The long cover over a dispenser's table drive needs holding at its front end. Glue and solvent reach this spot.

Measure y back from the deck's front edge, z up from the deck, x from the centre line. The cover's front wall has its rear face at y = 32.52, and the cover's roof is at z = 23.5 underneath, joined by a small inside bend. Two M3 screws come through the wall from the front at x = ±50, z = 15. Nobody can reach behind it once the cover is on.

The deck takes two M4 screws at x = ±36, y = 44. A window in the deck starts at y = 51. On both sides, the feet of other sheet parts lie on the deck from x = ±59 outwards. Allow for a push of 50 N on the cover's front. We build 300 a year.

An angle is enough: a foot on the deck and an upright behind the cover's wall. I cut it from 1.52 mm stainless sheet, which stands the solvent bare, then fold and tumble it.

It is 114 mm wide, so 2 mm stay free to the feet on each side. The foot ends at y = 50, 1 mm short of the window. The upright is 21.9 mm high and stops 1.5 mm under the cover's roof, clear of the inside bend.

The upright has 4.2 mm holes for M3 clinch nuts, since no spanner can get behind it. Order the hardened stainless nuts made for stainless sheet: ordinary steel ones are too soft to bite into it. The foot has plain 4.5 mm holes. A push of 50 N acts 13.5 mm above the foot and gives 675 N mm at the fold. Over 114 mm of width that is 15 MPa, so no rib is needed.

The model, in CadQuery:

```python
"""Front bracket. x and y are the brief's; z counts from the bench, so the deck's top is at z = 179."""

import cadquery as cq

SIDES = (-1, 1)
SHEET = 1.52
BEND = 2 * SHEET
CLEAR = {3: 3.4, 4: 4.5, 5: 5.5, 6: 6.6, 8: 9, 10: 11}
CLINCH = {3: (4.2, 6.3, 1.5), 4: (5.4, 7.9, 2)}  # shank, body and height of clinch nuts
DECK_Z = 179
PLATE_Z = DECK_Z - SHEET
COVER_H = 26.5
COVER_Y = 31
WINDOW_YS = (51, 509.5)
BRACKET_W = 114

BRACKET_SCREWS = [(s * 36, 44) for s in SIDES]
COVER_FRONT_SCREWS = [(s * 50, 194) for s in SIDES]

front = COVER_Y + SHEET
back = WINDOW_YS[0] - 1
top = PLATE_Z + COVER_H - BEND

bracket = (
    cq.Workplane("YZ")
    .polyline([
        (front, top),
        (front, DECK_Z),
        (back, DECK_Z),
        (back, DECK_Z + SHEET),
        (front + SHEET, DECK_Z + SHEET),
        (front + SHEET, top),
    ])
    .close()
    .extrude(BRACKET_W / 2, both=True)
)
bracket = (
    bracket.edges("|X")
    .edges(cq.selectors.NearestToPointSelector((0, front + SHEET, DECK_Z + SHEET)))
    .fillet(SHEET)
)
bracket = (
    bracket.edges("|X")
    .edges(cq.selectors.NearestToPointSelector((0, front, DECK_Z)))
    .fillet(BEND)
)

bracket = bracket.cut(
    cq.Workplane("XY", origin=(0, 0, DECK_Z))
    .pushPoints(BRACKET_SCREWS)
    .circle(CLEAR[4] / 2)
    .extrude(SHEET)
)
bracket = bracket.cut(
    cq.Workplane("XZ", origin=(0, COVER_Y, 0))
    .pushPoints(COVER_FRONT_SCREWS)
    .circle(CLINCH[3][0] / 2)
    .extrude(-BEND)
)

result = bracket
```
